This piece guides one side of a 29 kg tap-off box onto busbar trunking and seats it there. Measured from its outer face, from its middle and down from the rail's top, the rail's edge lies 22.5 mm in and is 3 mm thick, the box's floor above has M6 nuts 12 mm in at x = 0 and ±155 mm, and claws hang on M6 screws 12 mm in at x = ±118 mm, each 12 mm deep with a tail 5 mm thick at its bottom, which reaches 25 mm from the screw toward +x and swings outward, and pulled up with 7.5 kN by a spanner from outside. A stiffening channel is riveted on at x = ±35 mm, 22.5 and 52.5 mm down; the box's plug reaches 95 mm down and must be guided before it enters, 170 mm is free below the rail's top, and 2,000 are made a year for indoor use.

Guiding, seating and access can all come from one folded sheet, so I use 2 mm galvanised steel, cut by laser and bent, with no coating afterwards. The top flange reaches 35 mm in and lies 12.5 mm over the rail, between it and the box's floor.

Flanges at both ends turn in 22 mm and leave 0.5 mm to the rail's edge. Their lower corners are cut back 8 mm over a slope, so the box finds the rail easily. The slope ends 123 mm below the rail's top, before the plug's 95 mm, so guidance is complete when the plug enters. The bottom edge is turned out 9 mm, which keeps it straight.

At each claw a 72 x 19 mm window admits the spanner, and a smaller opening above it lets the tail swing out. The floor screws pass through slots of 8 x 6.2 mm. They fix the cheek's distance to the rail and leave play along it.

CAD program (FreeCAD, mm):

```python
"""Near cheek: y = 0 on its outer face, z = 0 at its bottom edge; the rail's top is at z = 153."""

import FreeCAD as App
import Part
from FreeCAD import Vector

PLATE = 2
CLEAR = {3.5: 4, 5: 5.5, 6: 6.6, 8: 9, 10: 11}
LOCATING_SLOT = (8, 6.2)  # for M6, where it places a piece across the slot
RIVET_HOLE = 4.1
FLOOR = 155
CHEEK_W, FOOT_W, FOOT_OUT = 336, 286, 9
CHANNEL_Z = (78, 153)
CHANNEL_RIVETS = [(x, sum(CHANNEL_Z) / 2 + z) for x in (-35, 35) for z in (-15, 15)]
CHEEK_FLANGE, CHEEK_RIB, CHEEK_LEAD_IN = 35, 22, (8, 30)
CHEEK_ROW, CHEEK_SCREWS_X = 12, (-155, 0, 155)
CLAWS_X = ((-118, 118), (-118, 40))  # this cheek's, beside the stiffening channel; then the opposite cheek's
CLAW_H = 12
CLAW_TAIL_STEP = 7
SPANNER_WINDOW, TAIL_WINDOW = (72, 19), (-4.5, 25.5)  # in the cheeks
WAY = {"X": Vector(1, 0, 0), "Y": Vector(0, 1, 0), "Z": Vector(0, 0, 1)}


def about(size, middle=0):
    return middle - size / 2, middle + size / 2


def corners(u, v):
    return [(u[0], v[0]), (u[1], v[0]), (u[1], v[1]), (u[0], v[1])]


def both_sides(points):
    """A half outline and its mirror image."""
    return [*points, *[(-u, v) for u, v in reversed(points)]]


def square_to(axis, at, point):
    u, v = point
    return {"X": Vector(at, u, v), "Y": Vector(u, at, v), "Z": Vector(u, v, at)}[axis]


def prism(axis, points, span, radii=None):
    """An outline with a radius at each corner, extruded along the axis.

    Only right-angled corners can have a radius.
    """
    ends = [square_to(axis, span[0], p) for p in points]
    radii = radii or [0] * len(ends)
    arcs = []
    for i, (point, radius) in enumerate(zip(ends, radii)):
        back = (ends[i - 1] - point).normalize()
        ahead = (ends[(i + 1) % len(ends)] - point).normalize()
        centre = point + (back + ahead) * radius
        middle = centre - (back + ahead).normalize() * radius
        arcs.append((point + back * radius, middle, point + ahead * radius))
    edges = []
    for i, (start, middle, stop) in enumerate(arcs):
        if radii[i]:
            edges.append(Part.Arc(start, middle, stop).toShape())
        edges.append(Part.LineSegment(stop, arcs[(i + 1) % len(arcs)][0]).toShape())
    return Part.Face(Part.Wire(edges)).extrude(WAY[axis] * (span[1] - span[0]))


def holes(axis, points, d, span):
    return [Part.makeCylinder(d / 2, span[1] - span[0], square_to(axis, span[0], p), WAY[axis]) for p in points]


def locating_slots(points, z):
    length, width = LOCATING_SLOT
    r, half = width / 2, (length - width) / 2
    slots = []
    for x, y in points:
        outline = Part.Wire([
            Part.LineSegment(Vector(x - half, y - r, z[0]), Vector(x + half, y - r, z[0])).toShape(),
            Part.Arc(Vector(x + half, y - r, z[0]), Vector(x + half + r, y, z[0]), Vector(x + half, y + r, z[0])).toShape(),
            Part.LineSegment(Vector(x + half, y + r, z[0]), Vector(x - half, y + r, z[0])).toShape(),
            Part.Arc(Vector(x - half, y + r, z[0]), Vector(x - half - r, y, z[0]), Vector(x - half, y - r, z[0])).toShape(),
        ])
        slots.append(Part.Face(outline).extrude(Vector(0, 0, z[1] - z[0])))
    return slots


def cheek(claws):
    inner, outer = PLATE, 2 * PLATE  # bend radii
    x = CHEEK_W / 2
    top = prism(
        "X",
        [(0, FLOOR / 2), (PLATE, FLOOR / 2), (PLATE, FLOOR - PLATE),
         (CHEEK_FLANGE, FLOOR - PLATE), (CHEEK_FLANGE, FLOOR), (0, FLOOR)],
        about(CHEEK_W - 4 * PLATE),
        [0, 0, inner, 0, 0, outer],
    )
    foot = prism(
        "X",
        [(-FOOT_OUT, 0), (PLATE, 0), (PLATE, FLOOR / 2), (0, FLOOR / 2), (0, PLATE), (-FOOT_OUT, PLATE)],
        about(FOOT_W),
        [0, outer, 0, 0, inner, 0],
    )
    ribs = prism(
        "Z",
        both_sides([(x - PLATE, PLATE), (x - PLATE, CHEEK_RIB), (x, CHEEK_RIB), (x, 0)]),
        (2 * PLATE, FLOOR - 2 * PLATE),
        [inner, 0, 0, outer, outer, 0, 0, inner],
    )
    body = top.multiFuse([foot, ribs]).removeSplitter()
    lead_in = [(CHEEK_RIB - CHEEK_LEAD_IN[0], 2 * PLATE), (CHEEK_RIB, 2 * PLATE), (CHEEK_RIB, CHEEK_LEAD_IN[1])]
    body = body.cut(prism("X", lead_in, about(CHEEK_W)))
    flange, under = (FLOOR - PLATE, FLOOR), FLOOR - PLATE - CLAW_H
    cuts = locating_slots([(x, CHEEK_ROW) for x in CHEEK_SCREWS_X], flange)
    cuts += holes("Z", [(x, CHEEK_ROW) for x in claws], CLEAR[6], flange)
    for x in claws:  # a window for a spanner and for the claw's tail
        cuts.append(prism("Y", corners(about(SPANNER_WINDOW[0], x), (under - SPANNER_WINDOW[1], under)), (0, PLATE), [2] * 4))
        cuts.append(prism("Y", corners([x + u for u in TAIL_WINDOW], (under, flange[0] - CLAW_TAIL_STEP + 0.7)), (0, PLATE), [0, 0, 1, 1]))
    for tool in cuts:
        body = body.cut(tool)
    return body


plate = cheek(CLAWS_X[0])
for hole in holes("Y", CHANNEL_RIVETS, RIVET_HOLE, (0, PLATE)):
    plate = plate.cut(hole)

result = plate.removeSplitter()
Part.show(result)
```
